Cover for the wiring chamber at the back of a servo motor. Fitters open it to reach the plugs and the sensor board, and the motor is hosed down, so it must seal to IP65 again each time.

The shield it closes is 140 mm square with 14 mm corner radii. Its round chamber is 116 mm across. Outside the chamber, at ±58 and ±36 mm from the centre, are four open pockets of 10 mm for tie screws; these may stay outside the seal. Threads for four M4 screws are at ±58, ±58 mm. An O-ring of 119 x 2 mm is in stock. The motor may grow by no more than 12 mm here. Quantity: 400 a year.

The seal has a narrow path. The chamber's edge is at radius 58 mm, and the tie-screw pockets begin at 63.3. I put the O-ring groove between them, from 59.3 to 62.1 mm, with more than 1 mm of flat face on each side. It is 1.6 mm deep, so the 2 mm cord is squeezed by a fifth.

The lid is milled from 8 mm of 6061, which is stiff enough to press the ring between screws 116 mm apart and needs no tool of its own. The screw heads sink 4 mm and finish flush, with 4 mm of metal left under them.

Inside the ring a pocket of 112 mm, 3 mm deep, gives the wires more headroom and leaves a 5 mm floor. The outline follows the shield, and the outer edge is rounded by 3 mm because hands and hoses meet it.

The model, in FreeCAD:

```python
"""Rear lid."""

import FreeCAD as App
import Part
from FreeCAD import Vector

CLEAR = {3: 3.4, 4: 4.5, 5: 5.5, 6: 6.6, 8: 9, 10: 11}
O_GROOVE_W = 2.8
O_GROOVE_DEPTH = 1.6


def corners(x, y):
    return [(x, y), (-x, y), (-x, -y), (x, -y)]


FRAME = 140
FRAME_RADIUS = 14
LID_T = 8
LID_SCREWS = corners(58, 58)
LID_SEAT = 4
LID_HEAD_D = 8
LID_EDGE = 3
LID_POCKET_R, LID_POCKET, LID_GROOVE_R = 56, 3, 59.3


lid = Part.makeBox(FRAME, FRAME, LID_T, Vector(-FRAME / 2, -FRAME / 2, 0))
lid = lid.makeFillet(FRAME_RADIUS, [e for e in lid.Edges if e.BoundBox.ZLength > LID_T / 2])
lid = lid.makeFillet(LID_EDGE, [e for e in lid.Edges if abs(e.CenterOfMass.z - LID_T) < 1e-4])

pocket = Part.makeCylinder(LID_POCKET_R, LID_POCKET)
groove = Part.makeCylinder(LID_GROOVE_R + O_GROOVE_W, O_GROOVE_DEPTH).cut(
    Part.makeCylinder(LID_GROOVE_R, O_GROOVE_DEPTH)
)
lid = lid.cut(pocket).cut(groove)

for x, y in LID_SCREWS:
    lid = lid.cut(Part.makeCylinder(CLEAR[4] / 2, LID_T, Vector(x, y, 0)))
    lid = lid.cut(Part.makeCylinder(LID_HEAD_D / 2, LID_T - LID_SEAT, Vector(x, y, LID_SEAT)))

result = lid
Part.show(result)
```
